Sag of a 2.6 m paddle is trimmed by raising or lowering the tail of its clamp. Two bronze nuts, one above the tail and one below, run on this upright part and hold the tail between them.

Heights are from the top face of the slide plate at the foot.

- Foot: a recess 16.5 mm across and 1.5 mm deep. The plate is 10.4 mm thick under it, with a hole for an M8 countersunk screw from beneath.
- Top: a plate from 146 to 158.7 mm, with a 16 mm hole and an M5 set screw from the side at mid-thickness. Nothing may stand above it.
- The nuts work between 108 and 146 mm, 311 mm behind the clamp's pivot.
- Pull from the upper nut: 1.8 kN upward at proof load.
- The nuts are turned with about 5 N m; the part must not turn with them, and the setting must hold.
- Clean-room air, wiped with water. 60 a year.

The tail pushes up on the upper nut, so the rod is in tension and has to be held at its foot. An M8 screw from below draws it down into the recess. The rod is M16 x 1.5, which leaves 3 mm of metal round the M8 thread. At that section the pull gives 1800/107 mm² = 17 MPa.

The fine pitch matters at the paddle's tip: one turn moves it 1.5 x 2600/311 = 12.5 mm, so small trims are part turns. It also holds without a hand on it.

The top 11 mm is plain, 15.96 mm in diameter, and fits the top plate's hole. Thread starts just inside that plate, so the upper nut can run right up to it. The nuts cannot pass the plain end, so both go on from the foot and the thread runs all the way down. A flat 1 mm deep takes the set screw and stops the rod turning.

It is turned from 303 stainless, which runs well against bronze nuts, and passivated. At 160.2 mm long it ends flush with the top plate.

CAD program (OpenSCAD, mm):

```openscad
// Tilt rod. z = 0 is the top.

$fn = 96;

PLATE = 12.7;  // thickness of the top plate
M8 = 8;
M16 = 16;
THREAD_CHAMFER = 1;
LEAD_IN = 0.5;
FLAT_DEPTH = 1;  // the top plate's set screw bears on this flat
WALL_H = 146;
FIT = 0.04;
ROD_PLAIN = 11;
ROD_FLAT = 7;
ROD_SUNK = 1.5;
ROD_THREAD = 17;
ROD_L = WALL_H + PLATE + ROD_SUNK;
eps = 0.01;

module screw_flat(d, z, length, depth = FLAT_DEPTH) {
    translate([d / 2, 0, z])
        cube([2 * depth, d, length], center = true);
}

module rod_blank() {
    r = M16 / 2;
    r_plain = (M16 - FIT) / 2;
    rotate_extrude()
        polygon([
            [0, -ROD_L],
            [r - THREAD_CHAMFER, -ROD_L],
            [r, -ROD_L + THREAD_CHAMFER],
            [r, -ROD_PLAIN],
            [r_plain, -ROD_PLAIN],
            [r_plain, -LEAD_IN],
            [r_plain - LEAD_IN, 0],
            [0, 0]
        ]);
}

difference() {
    rod_blank();
    translate([0, 0, -ROD_L - eps])
        cylinder(d = M8, h = ROD_THREAD + eps);
    screw_flat(M16, -PLATE / 2, ROD_FLAT);
}
```
